Our survey drone has no wheels and slides to a stop on its belly, over grass, stubble or snow. Design the piece that takes this wear and that a crew can renew.

Measure from the nose axis at the nose joint. The belly is round, radius 101.5 mm, for the first 65 mm aft. Its lowest line then rises to 101 below the axis at 130 aft and 97 at 200 aft; you get the surface file. A rangefinder looks down through a window 48 by 28 mm, centred 45 aft. Its two beams are 14 mm across, 9.5 either side of the centreline. Keep them free and the window clean.

On the launcher a carriage deck lies 116 below the axis. A 10 mm nut on the centreline, 63 aft, reaches up to 105 below, and the aircraft leaves forward over it. The aircraft weighs 9.5 kg; allow 3 g. We need 40 a year.

The skid has to follow a curved belly closely, carry 9.5 kg × 3 g = 280 N, and let a nut pass under its middle. I sinter it in PA12: the fitted surface needs no tool, and nylon slides and wears well.

Two runners, each 5 mm wide, stand 27 to 32 mm from the centreline, with their feet 105 below the axis. About 110 mm of each lies flat, so the landing presses with 0.25 MPa. Between them a sole only 1.2 mm thick covers the belly. It stays about 2 mm above the feet, so the nut passes beneath it, and that is also the depth that may wear away.

In front the runners meet in a pointed prow that turns mud and snow away from the window. Behind, the underside rises so that it does not dig in. The opening is 42 by 22 mm: both beams pass, and the window's rim stays covered. A surface that fits all over can be held by mounting tape and peeled off when worn.

The model, in CadQuery:

```python
"""Belly skid. Takes the landing and is renewed when worn; its prow turns snow and mud from the laser's window."""

import cadquery as cq
from math import copysign, cos, pi, sin

BOND = 0.15
NOSE_R = 101.5
BODY = [(0, NOSE_R, -NOSE_R, NOSE_R, 2, 2), (-65, NOSE_R, -NOSE_R, NOSE_R, 2, 2), (-130, 99, -101, 102, 2.2, 2.05), (-200, 82, -97, 101, 2.7, 2.3),
        (-260, 57, -93, 100, 3.4, 2.7), (-316, 37, -90, 100, 4, 3), (-333, 22, -90, 99, 4, 3), (-343, 6, -89, 97, 4, 3)]
FRAME_Y = (-130, -222)
SKID_X, SKID_Y, SKID_Z, SKID_WEB = (27, 32), (-215, -6), -105, 1.2  # its two runners, and the sole between them
LASER_Y = -45
WINDOW = (48, 28, 2)


def smooth(rows, y):
    """The row at y, on curves that pass through the rows without overshoot."""
    steps = [b[0] - a[0] for a, b in zip(rows, rows[1:])]
    rates = [[(v - u) / h for u, v in zip(a, b)] for a, b, h in zip(rows, rows[1:], steps)]
    slopes = [rates[0], *([2 * p * q / (p + q) if p * q > 0 else 0 for p, q in zip(a, b)] for a, b in zip(rates, rates[1:])), rates[-1]]
    k = min(max(sum(row[0] > y for row in rows) - 1, 0), len(steps) - 1)
    h = steps[k]
    t = (y - rows[k][0]) / h
    return [(1 + 2 * t) * (1 - t) ** 2 * a + t * (1 - t) ** 2 * h * p + t * t * (3 - 2 * t) * b + t * t * (t - 1) * h * q
            for a, b, p, q in zip(rows[k], rows[k + 1], slopes[k], slopes[k + 1])]


def spread(points, count):
    """So many points at even steps along a finely drawn line."""
    run = [0]
    for a, b in zip(points, points[1:]):
        run.append(run[-1] + (b - a).Length)
    places = []
    for k in range(count):
        s = run[-1] * k / count
        places.append((sum(r <= s for r in run) - 1, s))
    return [points[i] + (points[i + 1] - points[i]) * ((s - run[i]) / (run[i + 1] - run[i])) for i, s in places]


def body_section(y):
    _, half, bottom, top, above, below = smooth(BODY, y)
    fine = []
    for k in range(721):
        across, up = sin(k * pi / 360), -cos(k * pi / 360)
        high, power = (top, above) if up > 0 else (-bottom, below)
        fine.append(cq.Vector(half * copysign(abs(across) ** (2 / power), across), y, high * copysign(abs(up) ** (2 / power), up)))
    return cq.Wire.assembleEdges([cq.Edge.makeSpline(spread(fine, 36), periodic=True, parameters=list(range(37)))])


def body_solid():
    rear = BODY[-1][0]
    plan = [cq.Vector(smooth(BODY, y)[1], y, 0) for y in (rear * k / 400 for k in range(401))]
    return cq.Solid.makeLoft([body_section(p.y) for p in [*spread(plan, 22), plan[-1]]])


(inner, outer), (rear, front) = SKID_X, SKID_Y
plan = [(outer, rear), (outer, front - 24), (0, front), (-outer, front - 24), (-outer, rear)]
between = [(inner, rear - 1), (inner, front - 26), (0, front - 7), (-inner, front - 26), (-inner, rear - 1)]
side = [(front, -85), (rear, -85), (rear, SKID_Z + 7), (FRAME_Y[0] - 10, SKID_Z), (front - 14, SKID_Z), (front, SKID_Z + 1.5)]

body = cq.Workplane(obj=body_solid())
base = cq.Workplane("XY", origin=(0, 0, SKID_Z))
hollow = base.polyline(between).close().extrude(25).cut(body.translate((0, 0, -BOND - SKID_WEB)))
window = (
    cq.Workplane("XY", origin=(0, LASER_Y, SKID_Z))
    .rect(WINDOW[0] - 6, WINDOW[1] - 6)
    .extrude(25)
    .edges("|Z")
    .fillet(4)
)

result = (
    cq.Workplane("YZ")
    .polyline(side)
    .close()
    .extrude(outer, both=True)
    .intersect(base.polyline(plan).close().extrude(25))
    .cut(hollow)
    .cut(body.translate((0, 0, -BOND)))
    .cut(window)
)
```
